House a thermal camera beside a robot's tilting head. Everything counts from the tilt axis: x forward, z up, and depth from the housing side that faces the head.

The camera on its seat is 40 mm wide, centred at depth 36, and reaches from z = -32 to 34 and x = -8 to 57. Its leads need room back to x = -65. The seat stands on the floor and has M3 threads at x = -2 and 34, 11 mm either side of its middle. A hub inside carries the housing: 26 mm pilot on the axis, four M4 threads on a 36 mm circle at 45 degrees, and a 4 mm pin at z = 20.5 that sticks out towards the head. A shield hangs below on M3 screws at x = -54 and 36, in the middle.

Both ends are closed by flush 5 mm plates on gaskets squeezed to 0.8 mm. Keep within 80 x 86 mm outside. Drips; 15 N in all. 120 a year; tooling of up to 2,000 euros is allowed.

The housing has the same section from end to end, so I have it extruded in 6063 and sawn to 138 mm. Hollowing solid blocks would turn most of the metal into chips.

The section is 72 x 78 mm with 3 mm walls and 8 mm corners. Its middle lies 4 mm above the tilt axis, so the floor comes right under the camera's seat. Four lugs run along the inner corners; their ends take the M3 threads for the end plates, and no bosses need adding.

Each end is recessed 5.8 mm, for plate and squeezed gasket. A 1.3 mm rim stays outside and hides the joint, and the other 1.7 mm of wall carries the gasket.

The side facing the head gets the 26 mm pilot hole, four 4.5 mm screw holes and a 4.1 mm hole for the pin. In the floor are four clearance holes for the seat and two M3 threads for the shield. Powder coating finishes it. The pilot hole, the pin's hole and the threads are plugged first: a coat of 0.07 mm takes 0.14 mm off a bore, and neither pilot nor pin has that much play.

The model, in FreeCAD:

```python
"""Thermal shell. X counts from the tilt axis, Y and Z from the section's middle, 4 above that axis; the side that faces the head is at Y = -36."""

import math
import FreeCAD as App
import Part
from FreeCAD import Vector

STOP_PIN_R = 20.5
STOP_PIN_D = 4
POD_RISE = 4
POD_W = 72
POD_H = 78
POD_R = 8
POD_WALL = 3
POD_FRONT = 63
POD_BACK = -75
POD_RIM, FACE_T, POD_SCREW, POD_LUG = 1.3, 5, (29.5, 32.5), 4.2
GASKET_GAP = 0.8
POD_HUB_PILOT = 26
POD_HUB_CIRCLE = 36
SHIELD_X = -9
SHIELD_SCREW = 45
SHIELD_SCREW_XS = [SHIELD_X - SHIELD_SCREW, SHIELD_X + SHIELD_SCREW]
SEAT_SCREWS = [(x, s * 11) for x in (-2, 34) for s in (-1, 1)]
PITCH = {1.6: 0.35, 2: 0.4, 3: 0.5, 4: 0.7, 5: 0.8, 6: 1, 8: 1.25, 10: 1.5, 12: 1.75}
CLEARANCE = {1.6: 1.8, 3: 3.4, 4: 4.5, 5: 5.5, 6: 6.6, 8: 9}
DOWN = Vector(0, 0, -1)
SIDES = (-1, 1)


def at_height(z, points):
    return [(x, y, z) for x, y in points]


def corners(x, y):
    return [(a * x, b * y) for a in SIDES for b in SIDES]


def on_circle(d, count=4, first=45):
    return [(d / 2 * math.cos(a), d / 2 * math.sin(a)) for a in (math.radians(first + k * 360 / count) for k in range(count))]


def bar(x0, x1, y0, y1, z0, z1, radius=0):
    """A block between two opposite corners, its edges along X rounded."""
    low = Vector(min(x0, x1), min(y0, y1), min(z0, z1))
    block = Part.makeBox(abs(x1 - x0), abs(y1 - y0), abs(z1 - z0), low)
    if radius:
        along = [e for e in block.Edges if abs(e.Vertexes[0].X - e.Vertexes[1].X) > 0.1]
        block = block.makeFillet(radius, along)
    return block


def drilled(part, way, mouths, d, depth):
    """Holes from their mouths into a face whose outward normal is way."""
    for mouth in mouths:
        part = part.cut(Part.makeCylinder(d / 2, depth, Vector(*mouth), way * -1))
    return part


def tapped(part, way, mouths, m, depth):
    """A blind thread; its core is drilled three pitches deeper."""
    part = drilled(part, way, mouths, m, depth)
    return drilled(part, way, mouths, m - PITCH[m], depth + 3 * PITCH[m])


def pod_outline(x0, x1, inset):
    y, z = POD_W / 2 - inset, POD_H / 2 - inset
    return bar(x0, x1, -y, y, -z, z, POD_R - inset)


def pod_room(x0, x1):
    w, h = POD_W / 2 - POD_WALL, POD_H / 2 - POD_WALL
    room = bar(x0, x1, -w, w, -h, h)
    for y, z in corners(*POD_SCREW):
        room = room.cut(bar(x0, x1, y - math.copysign(POD_LUG, y), 2 * y, z - math.copysign(POD_LUG, z), 2 * z, POD_LUG))
    return room


def hub_screws(inward):
    return [(x, inward * POD_W / 2, z - POD_RISE) for x, z in on_circle(POD_HUB_CIRCLE)]


POD_RECESS = FACE_T + GASKET_GAP
inward = -1
side = Vector(0, inward, 0)

shell = pod_outline(POD_BACK, POD_FRONT, 0).cut(pod_room(POD_BACK, POD_FRONT))
for x, s in ((POD_FRONT, 1), (POD_BACK, -1)):
    floor = x - s * POD_RECESS
    shell = shell.cut(pod_outline(x, floor, POD_RIM))
    shell = tapped(shell, Vector(s, 0, 0), [(floor, y, z) for y, z in corners(*POD_SCREW)], 3, 7.5)
shell = drilled(shell, side, [(0, inward * POD_W / 2, -POD_RISE)], POD_HUB_PILOT, POD_WALL)
shell = drilled(shell, side, [(0, inward * POD_W / 2, STOP_PIN_R - POD_RISE)], STOP_PIN_D + 0.1, POD_WALL)
shell = drilled(shell, side, hub_screws(inward), CLEARANCE[4], POD_WALL)
shell = drilled(shell, DOWN, [(x, 0, -POD_H / 2) for x in SHIELD_SCREW_XS], 3, POD_WALL)  # M3
shell = drilled(shell, DOWN, at_height(-POD_H / 2, SEAT_SCREWS), CLEARANCE[3], POD_WALL)

result = shell.removeSplitter()
Part.show(result)
```
